The base of a clinic machine needs a floor that ties its frame together and carries the electrics. Origin: centre line, front edge of the columns; y runs to the rear.

- Frame above: 45 mm wide rails at x = ±367.5, ending at y = 270; cross members at y = −210.5 and 247.5. All take M6 slot nuts.
- M8 column bolts pass at x = ±367.5, y = 10.5 and 254.5.
- M12 rear feet at x = ±367.5, y = 290, each loaded with up to 670 N.
- Power supply, 225 x 124: four M4, 150 x 50, about (−150, 110). Battery, 170 x 90: two M4, 120 apart in x, about (−150, −100). Regulator, 41 x 94: two M4, 70 apart in y, about (295, −70). Each unit is centred on its holes.
- Boards, screwed from above with M3 and centred on their holes: nine at 95 x 60 pitch about (170, 105), for a board of 200 x 130; four at 86 x 66 about (17, 140), for one of 96 x 76.
- An M4 earth stud by the supply; cooling air from below.
- Stay within x = ±390, y = −233 to 318.
- 30 a year.

This is a flat plate with many holes, so I laser-cut it from 4.76 mm 5052 and anodise it. The thickness comes from two needs. The M3 board screws come from above and need thread in the plate itself. The rear feet also stand 20 mm behind the ends of the rails, so the plate carries them on two ears: 670 N × 20 mm = 13.4 N m, over a section about 71 mm wide, gives roughly 50 MPa.

Between the ears the rear edge steps forward to y = 265. Ten M6 screws hold the plate to the rails and cross members. Everything except the boards is screwed from below through clearance holes, so the units need no brackets.

Three rows of sixteen slots, each 60 x 6 mm, let air in. They lie between and in front of the units, where nothing covers them. The earth stud is at (−300, 150), beside the supply. Anodising insulates, so a serrated lock washer between the plate and the earth lugs must bite through it to the metal.

The part in build123d (millimetres):

```python
"""Floor pan."""

from build123d import *

T5 = 4.76
PITCH = {2: 0.4, 3: 0.5, 4: 0.7, 5: 0.8, 6: 1, 8: 1.25, 10: 1.5, 12: 1.75, 16: 1.5}
CLEAR = {2: 2.4, 3: 3.4, 4: 4.5, 5: 5.5, 6: 6.6, 8: 9, 12: 13}
PROFILE_W = 45
HALF_W = 390
RAIL_U = HALF_W - PROFILE_W / 2
INNER_U = HALF_W - PROFILE_W
RAIL_Y1 = 270
DECK_Y0 = -233
CROSS_Y = (DECK_Y0 + PROFILE_W / 2, RAIL_Y1 - PROFILE_W / 2)
FOOT_Y = (-374, 290)
PAN_SCREWS = [(x, y) for x in (-300, 0, 300) for y in CROSS_Y] + [(x, y) for x in (-RAIL_U, RAIL_U) for y in (CROSS_Y[0], -100)]
SUPPLY_AT = (-150, 110)
SUPPLY_HOLES = [(x, y) for x in (-75, 75) for y in (-25, 25)]
BATTERY_AT = (-150, -100)
BATTERY_HOLES = [(-60, 0), (60, 0)]
MAIN_AT = (170, 105)
MAIN_HOLES = [(x, y) for x in (-95, 0, 95) for y in (-60, 0, 60)]
RESCUE_AT = (17, 140)
RESCUE_HOLES = [(x, y) for x in (-43, 43) for y in (-33, 33)]
EARTH_AT = (-300, 150)
SHUNT_AT = (295, -70)
SHUNT_HOLES = [(0, -35), (0, 35)]
COLUMN_D = 265
POST_T, POST_INSET = 15, 3
POST_Y = (POST_INSET + POST_T / 2, COLUMN_D - POST_INSET - POST_T / 2)
UP = Vector(0, 0, 1)


def shifted(points, by):
    return [(x + by[0], y + by[1]) for x, y in points]


POST_SPOTS = [(s * RAIL_U, y) for s in (-1, 1) for y in POST_Y]
UNIT_SCREWS = shifted(SUPPLY_HOLES, SUPPLY_AT) + shifted(BATTERY_HOLES, BATTERY_AT) + shifted(SHUNT_HOLES, SHUNT_AT)


def facing(point, out):
    """A place whose z points along out."""
    return Plane(origin=point, z_dir=out).location


def level(points, z):
    return [(*p, z) for p in points]


def hole(kind, d, depth, points, out=UP, through=False, sink=0):
    """Holes in the face that looks along out. kind: drilled, tapped (depth is the thread's), reamed, or a flat-bottomed seat. sink: the mouth's diameter."""
    r, core = d / 2, (d - PITCH[d]) / 2 if kind == "tapped" else d / 2
    mouth = [(sink / 2, 0), (r, r - sink / 2)] if sink else [(r, 0)]
    if through or kind == "seat":
        end = [(r, -depth), (0, -depth)]
    elif kind == "tapped":
        floor = depth + 2 * PITCH[d]
        end = [(r, -depth), (core, -depth), (core, -floor), (0, -floor - 0.6 * core)]
    else:
        end = [(r, -depth), (0, -depth - 0.6 * r)]
    tool = Solid.revolve(Face(Wire.make_polygon([(x, 0, z) for x, z in [(0, 0), *mouth, *end]])), 360, Axis.Z)
    with Locations(*[facing(p, out) for p in points]):
        add(tool, mode=Mode.SUBTRACT)


def bolt_holes(size, depth, points, out=UP, sunk=False):
    """ISO 273 clearance holes, countersunk for ISO 10642 heads if sunk."""
    hole("drilled", CLEAR[size], depth, points, out, True, 2.24 * size * sunk)


def outline(points, radius=0):
    """A polygon with rounded corners."""
    if sum(a[0] * b[1] - a[1] * b[0] for a, b in zip(points, points[1:] + points[:1])) < 0:
        points = points[::-1]
    with BuildSketch(mode=Mode.PRIVATE) as shape:
        Polygon(*points, align=None)
        if radius:
            fillet(shape.vertices(), radius)
    return shape.sketch


edge = HALF_W - 5
with BuildPart() as pan:
    with BuildSketch():
        add(outline([(s * u, y) for s in (1, -1) for u, y in [(edge, DECK_Y0 + 5), (edge, FOOT_Y[1] + 16), (INNER_U - 5, FOOT_Y[1] + 16), (INNER_U - 35, RAIL_Y1 - 5)][::s]], 10))
        with Locations((SUPPLY_AT[0], -12), (MAIN_AT[0], -12), (MAIN_AT[0], -110)):  # vents
            with GridLocations(12, 0, 16, 1):
                SlotOverall(60, 6, rotation=90, mode=Mode.SUBTRACT)
    extrude(amount=T5)
    bolt_holes(6, T5, level(PAN_SCREWS, T5))
    bolt_holes(8, T5, level(POST_SPOTS, T5))
    bolt_holes(12, T5, [(s * RAIL_U, FOOT_Y[1], T5) for s in (-1, 1)])
    bolt_holes(4, T5, level(UNIT_SCREWS + [EARTH_AT], T5))
    hole("tapped", 3, T5, level(shifted(MAIN_HOLES, MAIN_AT) + shifted(RESCUE_HOLES, RESCUE_AT), T5), through=True)

result = pan.part
```
